An operator's pendant hangs from a crane carriage by its cable, with a steel wire beside it to take the weight. Both need an anchorage under the carriage's beam.

- Beam: the underside of a channel flange, flat and level; its outer edge is the datum, y = 0, with y outward.
- Cable gland: M20 thread, body 24 and nut 26 across flats, hanging straight down at y = 30.
- Wire: an M8 eye bolt with a 20 mm collar, also at y = 30, 32 to one side of the gland.
- Pull: 500 N downward, if someone hangs on the pendant.
- Both nuts are tightened from above, beside the beam.
- 20 a year, indoors.

A flat plate under the flange is enough. It is S235, 110 x 80 x 4, laser cut with both holes, so it needs no bending or drilling. It laps the flange by 25 for welding and stands out 55.

The gland's hole is 20.5 and the eye bolt's 8.5. At y = 30 the gland nut clears the flange's edge by about 15, so a spanner gets round it. The 32 between the holes leaves about 8 between the gland's corners and the eye bolt's collar.

The wire pulls 23 from the plate's end. Spread at 45 degrees, its pull reaches the flange's edge over 30 on one side and 23 on the other, and bends a section of about 53 x 4: 500 x 30 / 141 = 106 MPa, under half of S235's yield of 235. The wire hangs beside the cable, so the gland only has to seal and steady it.

The part in build123d (millimetres):

```python
"""Cord tab. Holds the gland of the pendant's cord and the eye of its strain wire.
The origin is the plate's middle, 15 outward of the flange's edge; the top, z = 4, lies against the flange."""

from build123d import *

GLAND_HOLE = 20.5
CORD_TAB = (110, 80, 4)
GRIP_REACH = 30
STRAIN_X = -32


def strip(length, width, thickness, holes=()):
    """A flat plate with holes (points, diameter)."""
    with BuildPart() as part:
        with BuildSketch():
            Rectangle(length, width)
            for points, diameter in holes:
                with Locations(*points):
                    Circle(diameter / 2, mode=Mode.SUBTRACT)
        extrude(amount=thickness)
    return part.part


result = strip(*CORD_TAB, [([(0, GRIP_REACH / 2)], GLAND_HOLE), ([(STRAIN_X, GRIP_REACH / 2)], 8.5)])
```
